Design the outer body of a folding propeller blade for a spraying drone; it turns clockwise seen from above, and 160,000 are needed a year. Measured from its pivot, which circles 60 mm from the shaft, the tip lies at 727.5 mm; two friction washers of 28 mm diameter hold the root 12 mm apart. The body closes round a finished inner core of glass-filled nylon: a hub 17 mm across and 12 mm high that holds the 10 mm pivot, a disc 36 mm across and 4.6 mm thick, and a spine that thins from 4.5 mm to 1.6 mm at 350 mm. At 2,100 rpm the blade pulls outward with 5.3 kN and lifts 200 N, in sun, dust and pesticide mist.

Body and core must act as one, so I mould the body over the core in the same PA6-GF30. With the core inside, the new plastic is only about 3 to 4 mm thick on each face at the root, which cools without deep sinks. The gate is at the root, so that fibres lie along the span, the way the blade is pulled.

The eye is 44 mm across and 12 mm thick, wider than the washers. It runs into an oval shank of 40 × 11.4 mm. Body and core together have about 360 mm² there, so 5.3 kN gives 15 MPa before bending and the eye's stress peaks are added. Fatigue must be tested.

From 80 mm outward the section is a full aerofoil. The chord peaks at 106 mm, 170 mm out, and falls to 27 mm at the tip. Pitch drops from 19 degrees, 115 mm out, to 7 degrees at the tip, since the tip moves much faster than the root.

CAD program (FreeCAD, mm):

```python
"""Blade CW."""

import math

import FreeCAD as App
import Part
from FreeCAD import Vector

Z = Vector(0, 0, 1)
EDGE_GATE = (2.2, 1.8)


def sin(degrees):
    return math.sin(math.radians(degrees))


def cos(degrees):
    return math.cos(math.radians(degrees))


ROTOR_D, PIVOT_R = 1575, 60
ROOT_T = 12
ROOT_W = 44
BLADE = [(0, 20, 40, 11.4, 0, 0), (18, 20, 40, 11.4, 0, 0), (36, 21, 43, 11.2, 0, 1), (55, 23, 53, 10.6, 0.2, 5), (80, 27, 72, 9.7, 1, 13),
         (115, 33, 96, 8.8, 2.5, 19), (170, 36, 106, 7.9, 3.5, 17.5),
         (250, 34, 99, 6.8, 3.5, 14.5), (350, 30, 87, 5.5, 3, 12), (450, 26, 75, 4.5, 2.5, 10), (550, 22, 63, 3.7, 2, 8.5),
         (640, 18, 52, 3, 1.5, 7.5), (700, 12, 41, 2.5, 1, 7), (ROTOR_D / 2 - PIVOT_R, 2, 27, 2, 0.5, 7)]
TRAILING_EDGE, SHANK_BLEND = 1, (18, 80)  # the oval shank becomes the aerofoil between these distances
CORE_EYE, CORE_HUB_D = (36, 4.6), 17
CORE_SECTIONS = [(0.1, 0.9, 4.5), (0.1, 0.9, 4.5), (0.1, 0.88, 4.5), (0.1, 0.8, 4.3), (0.1, 0.7, 3.9), (0.1, 0.66, 3.4), (0.12, 0.62, 2.9),
                 (0.15, 0.54, 2.3), (0.24, 0.42, 1.6)]  # from and to along the chord, thickness


def parted_pad(d, half, slope):
    """A round pad drafted both ways from the parting at z = 0."""
    r = d / 2
    r_end = r - half * math.tan(math.radians(slope))
    return [Part.makeCone(r, r_end, half),
            Part.makeCone(r_end, r, half, Vector(0, 0, -half))]


def gate_land(x, z):
    """The flat, facing -x, at which an edge gate is cut off."""
    width, depth = EDGE_GATE
    return Part.makeBox(1, width, depth, Vector(x + 0.45 - 0.5, -width / 2, z - depth / 2))


def aerofoil(station, share, skin):
    """A point of a blade section: share of the chord behind the leading edge; skin 1 above, -1 below, 0 on the mean line."""
    x, lead, chord, thick, camber, pitch = station
    start, end = SHANK_BLEND
    oval = (1 + cos(180 * min(1, max(0, (x - start) / (end - start))))) / 2
    form = oval * math.sqrt(share * (1 - share)) * (thick - 0.7 * TRAILING_EDGE) + (1 - oval) * 1.3 * math.sqrt(share) * (1 - share) * (thick - TRAILING_EDGE / 2)
    half = form + TRAILING_EDGE / 2 * math.sqrt(share)
    y, z = lead - share * chord, 4 * camber * share * (1 - share) + skin * half
    return Vector(x, y * cos(pitch) - z * sin(pitch), y * sin(pitch) + z * cos(pitch) - camber)


def whole_blade():
    """Turns anticlockwise seen from above. The origin is the middle of the pivot. Eye and shank are solid: they carry 5.3 kN at full speed."""
    steps = [(k / 7) ** 2 for k in range(8)]
    sections = []
    for station in BLADE:
        points = [aerofoil(station, s, 1) for s in steps[::-1]] + [aerofoil(station, s, -1) for s in steps[1:]]
        skin = Part.BSplineCurve()
        skin.interpolate(Points=points, Parameters=[float(k) for k in range(len(points))])
        sections.append(Part.Wire([skin.toShape(), Part.makeLine(points[-1], points[0])]))
    blade = Part.makeLoft(sections, True, False, False, 8)
    return blade.multiFuse(parted_pad(ROOT_W, ROOT_T / 2, 3)).removeSplitter()


def core_lines():
    """The front and rear edge of each section of a blade's core."""
    return [(aerofoil(station, front, 0), aerofoil(station, rear, 0)) for station, (front, rear, _) in zip(BLADE, CORE_SECTIONS)]


def make_blade_core_ccw():
    """The hub of the core passes right through the root and takes in the pivot hole."""
    sections = []
    for (front, rear), (*_, thick) in zip(core_lines(), CORE_SECTIONS):
        bevel, up = (rear - front).normalize() * (thick / 3), Z * (thick / 2)
        sections.append(Part.makePolygon([front, front + bevel + up, rear - bevel + up, rear, rear - bevel - up, front + bevel - up, front]))
    core = Part.makeLoft(sections, True, True)
    pads = parted_pad(CORE_EYE[0], CORE_EYE[1], 3) if False else parted_pad(CORE_EYE[0], CORE_EYE[1] / 2, 3)
    pads += parted_pad(CORE_HUB_D, ROOT_T / 2, 3)
    return core.multiFuse(pads + [gate_land(-CORE_EYE[0] / 2, 0)]).removeSplitter()


def make_blade_ccw():
    return whole_blade().cut(make_blade_core_ccw())


result = make_blade_ccw().mirror(Vector(0, 0, 0), Vector(0, 1, 0))
Part.show(result)
```
